This part carries a vacuum gripper on a post that stands 50 mm beside the robot's tool axis. Datum: tool axis, with the post at x = -50, seen from above.

On top sits an adapter 63 mm across, with a 19.96 mm spigot 5 mm long. Its four M6 screws come from below, on a 50 mm circle at 22.5, 112.5, 202.5 and 292.5 degrees, and a 6 mm pin stands on the same circle at -22.5 degrees. Below is the post's head, 44 mm across, with four M5 threads on an 18 mm circle at 45 degrees to x, a 4 mm dowel at x = -40 and a 3 mm dowel at x = -60. There are 15 mm free above the part beside the adapter.

Gripper and carton weigh 9 kg; a hard wrist stop can tilt or twist them with 70 N m. Quantity: 60 a year.

All the joints lie on two parallel faces, so a flat plate does it: 6061-T6, 9.53 mm thick, laser cut, then drilled and reamed. The outline is a 69 mm disc under the adapter, running into a 54 mm wide round-ended arm. That leaves 3 mm round the adapter and 5 mm round the post's head.

The weakest section crosses two of the post's screw holes: 43 x 9.53 squared / 6 = 650 mm3. At 70 N m that gives 108 MPa, well under the alloy's yield of about 240 MPa.

A 20 mm bore centres the plate on the spigot, and the reamed 6 mm hole clocks it. The M5 screws go down through 5.5 mm holes; their heads stand in the free space beside the adapter. The two dowel holes differ, 4 and 3 mm, so the post can't go on turned round.

The part in CadQuery (millimetres):

```python
"""Bracket."""

import cadquery as cq

CLEAR = {3: 3.4, 4: 4.5, 5: 5.5, 6: 6.6, 8: 9, 10: 11, 12: 13.5}
ISO_OD = 63
ISO_PCD = 50
ISO_DOWEL = 6
ISO_ANGLES = (45, 135, 225, 315)
LOWER_TURN = -22.5  # turns the pattern of the adapter's screws and pin
BRACKET_T = 9.53
POST_X = -50
POST_PCD = 18
POST_PINS = [(10, 4), (-10, 3)]
BRACKET_BORE = 20  # centres the bracket on the adapter


bracket = (
    cq.Workplane("XY")
    .circle(ISO_OD / 2 + 3)
    .extrude(BRACKET_T)
    .union(cq.Workplane("XY").center(POST_X / 2, 0).slot2D(-POST_X + 54, 54).extrude(BRACKET_T))
)

# bore, screws and dowel of the adapter
top = cq.Workplane("XY", origin=(0, 0, BRACKET_T))
bracket = (
    bracket.faces(">Z")
    .workplane(origin=(0, 0, 0))
    .hole(BRACKET_BORE)
    .faces(">Z")
    .workplane(origin=(0, 0, 0))
    .polarArray(ISO_PCD / 2, ISO_ANGLES[0] + LOWER_TURN, 360, len(ISO_ANGLES))
    .hole(CLEAR[6])
    .faces(">Z")
    .workplane(origin=(0, 0, 0))
    .polarArray(ISO_PCD / 2, LOWER_TURN, 360, 1)
    .hole(ISO_DOWEL)
)

# dowels and screws of the post, whose axis stands at POST_X
for offset, d in POST_PINS:
    bracket = bracket.faces(">Z").workplane(origin=(POST_X + offset, 0, 0)).hole(d)
bracket = (
    bracket.faces(">Z")
    .workplane(origin=(POST_X, 0, 0))
    .polarArray(POST_PCD / 2, ISO_ANGLES[0], 360, len(ISO_ANGLES))
    .hole(CLEAR[5])
)

result = bracket
```
